This ring turns the motion of a hand-keyed pinion into equal travel of three chuck jaws. Distances run backward from the stop face in front of it, in mm.
- Turns on a hub of 69.97 in a cavity of 125. A support behind it, radius 35.1 to 40, stands at 12.65.
- Three ten-tooth bevel pinions, 120° apart, axes at 23, cone apexes on the ring's axis. Module 2 at radius 51, where their teeth are 3.1 thick at the pitch cone and stand 1.7 above it; teeth from radius 42 to 60, pressure angle 31°.
- Jaw teeth: 8 apart, 4 thick, 20 wide, reaching to 3.55. Their faces are curved to 32 outside and 66 inside.
- One pinion turn moves the jaws 1.5 to 1.6.
- The jaws must not drive it back.
- Load: 88 Nm at one pinion; 7.2 kN at each jaw, shared by two teeth or more.
- Greased, but chips get in. 5,000 a year.

Module 2 at radius 51 sets 51 gear teeth. With 8 mm pitch and ten pinion teeth, the jaws move 80 / 51 = 1.57 mm a pinion turn. As 51 divides by three, all three pinions mesh alike.

The front carries an Archimedean spiral of three turns, 3.75 mm thick and 4 mm high. Its groove is 4.25 mm wide, leaving the jaw teeth 0.25 mm. The lead angle is 2.0° at most, so friction locks it. Where only two teeth bear, at 3.6 kN a tooth, the thread's root sees about 173 MPa, or up to about 270 MPa with friction in the jaws' slots.

I forge the ring in 42CrMo4, mill spiral and teeth, harden it, then grind the bore, faces and spiral flanks. The spiral ends are blunt, so no thin edge is left to chip. The gear gaps have R0.75 roots and deepen toward the rim, where about 4 mm of steel remains under the spiral groove.

The bore is 70 mm and the outside 124 mm, 0.5 mm clear of the cavity all round.

The model, in build123d:

```python
"""Scroll. z runs forward along the ring's axis; the stop face in front of the ring is at z = -20."""

from math import atan, cos, hypot, radians, sin, tan
from build123d import *

EDGE = 1
CAVITY_FLOOR = -20
SCROLL_BORE = 70
PINIONS = (60, 180, 300)
PINION_Z = -43
TOE = 42
PINION_TEETH, SCROLL_TEETH = 10, 51  # module 2 at mid-face
PRESSURE_ANGLE, ROOT_R = 31, 0.75  # as a 60 degree cutter leaves it along the scroll's sloping roots
SCROLL_ADDENDUM = 0.85
PINION_TOOTH = 1.55
BACKLASH = 0.12
PINION_CONE = atan(PINION_TEETH / SCROLL_TEETH)
MODULE_ANGLE = 2 / hypot(PINION_TEETH, SCROLL_TEETH)  # one module, seen from the apex
SCROLL_TIP = tan(PINION_CONE - SCROLL_ADDENDUM * MODULE_ANGLE)
SCROLL_ROOT = PINION_CONE + MODULE_ANGLE * (PINION_TOOTH + BACKLASH) / 2 / tan(radians(PRESSURE_ANGLE))  # where a gap's flanks would meet
SCROLL_D, SCROLL_FACE, SCROLL_BACK, SCROLL_FILLET = 124, CAVITY_FLOOR - 0.05, -32.5, 0.8
LEAD, THREAD_W, THREAD_H, THREAD_FILLET = 8, 3.75, 4, 0.5  # the lead angle of 2 degrees at most locks the jaws
SPIRAL_R, SPIRAL_FROM, SPIRAL_TO, SPIRAL_STEP = 33.5, 135, 1215, 45  # three turns, thick to both ends; SPIRAL_R is the thread's middle carried back to angle 0


def polar(r, angle):
    return Vector(r * cos(radians(angle)), r * sin(radians(angle)))


def spiral_r(angle):
    return SPIRAL_R + LEAD * angle / 360


def spiral_arcs(offset, start=SPIRAL_FROM, end=SPIRAL_TO):
    """The spiral as tangent arcs (centre, radius, first angle), offset outward from the thread's middle."""
    centres = LEAD * SPIRAL_STEP / 360 / (2 * sin(radians(SPIRAL_STEP / 2)))
    return [(polar(centres, a + SPIRAL_STEP / 2 + 90), spiral_r(a + SPIRAL_STEP / 2) + offset, a) for a in range(start, end, SPIRAL_STEP)]


r, bore, toe = SCROLL_D / 2, SCROLL_BORE / 2, TOE - 0.5
root_line = Plane((0, 0, PINION_Z), x_dir=(0, 1, 0), z_dir=(cos(SCROLL_ROOT), 0, sin(SCROLL_ROOT)))
with BuildPart() as gap:  # a vee with a round root, which deepens toward the rim
    with BuildSketch(root_line.offset(toe - 2)) as vee:
        depth = r * (tan(SCROLL_ROOT) - SCROLL_TIP) + 0.5
        half = depth * tan(radians(PRESSURE_ANGLE))
        Polygon((0, 0), (-half, -depth), (half, -depth), align=None)
        fillet(vee.vertices().sort_by(Axis.Y)[-1], ROOT_R)
    extrude(amount=r - toe + 6)
with BuildPart() as scroll:
    with BuildSketch(Plane.XZ) as section:
        Polygon((bore, SCROLL_FACE), (bore, SCROLL_BACK), (toe, SCROLL_BACK), (toe, PINION_Z + toe * SCROLL_TIP),
                (r, PINION_Z + r * SCROLL_TIP), (r, SCROLL_FACE), align=None)
        fillet(section.vertices().sort_by_distance((toe, SCROLL_BACK))[0], SCROLL_FILLET)
        chamfer(section.vertices().sort_by_distance((bore, SCROLL_FACE))[0], EDGE / 2)
    revolve(axis=Axis.Z)
    with PolarLocations(0, SCROLL_TEETH, PINIONS[0]):
        add(gap.part, mode=Mode.SUBTRACT)
    with BuildSketch(Plane.XY.offset(SCROLL_FACE)):  # the thread is left standing; it ends blunt at bore and rim
        Circle(r + LEAD)
        with BuildLine():
            inner, outer = ([CenterArc(*arc, SPIRAL_STEP) for arc in spiral_arcs(side * THREAD_W / 2)] for side in (-1, 1))
            Line(inner[0] @ 0, outer[0] @ 0)
            Line(inner[-1] @ 1, outer[-1] @ 1)
        make_face(mode=Mode.SUBTRACT)
    groove = extrude(amount=-THREAD_H, mode=Mode.PRIVATE)
    add(groove.fillet(THREAD_FILLET, groove.faces().sort_by(Axis.Z)[0].inner_wires()[0].edges()), mode=Mode.SUBTRACT)

result = scroll.part
```
